A telescope actuator's rear eye hangs on a cross pin between two boom plates. One of these parts sits on each side of the eye and keeps it in the middle.

- The plates' inner faces are 120.65 mm apart, as welded.
- The eye is 26 mm wide, with an outer radius of 26 mm.
- The pin has a diameter of 30 mm and passes through plates, eye and both parts.
- The eye must turn freely on the pin, and may wander by about 1 mm in all.
- The actuator's thrust goes through the pin; only slight side forces reach this part.
- It is slipped in by hand before the pin.

The joint works in rain and dust. Allow for 120 pieces a year.

Each side has 47.3 mm between eye and plate. A sleeve 46.8 mm long leaves 0.5 mm there, about 1 mm over both, so the eye turns freely and the welded plates may vary a little.

The bore is 30.5 mm. With half a millimetre of play the sleeve need not line up exactly while the pin is pushed through. It carries no thrust, so the wall can be thin: 37.5 mm outside makes it 3.5 mm, broad enough to bear on eye and plate, and well within the eye's outline.

Mild steel S235 is ample for such side forces. The sleeve is turned, which gives square ends, and its edges are broken by 0.5 mm so that it slips into the gap without catching.

The part in CadQuery (millimetres):

```python
"""Cheek spacer."""

import cadquery as cq

REACH_PIN = 30


def ring(d, bore, length, edge=0.5):
    """The profile of a sleeve with broken edges."""
    r, b = d / 2, bore / 2
    return [(b + edge, 0), (r - edge, 0), (r, edge), (r, length - edge), (r - edge, length), (b + edge, length), (b, length - edge), (b, edge)]


def spacer(d, bore, length):
    return cq.Workplane("XZ").polyline(ring(d, bore, length)).close().revolve(360, (0, 0), (0, 1))


SPACERS = {"cheek": 46.8}

result = spacer(37.5, REACH_PIN + 0.5, SPACERS["cheek"])
```
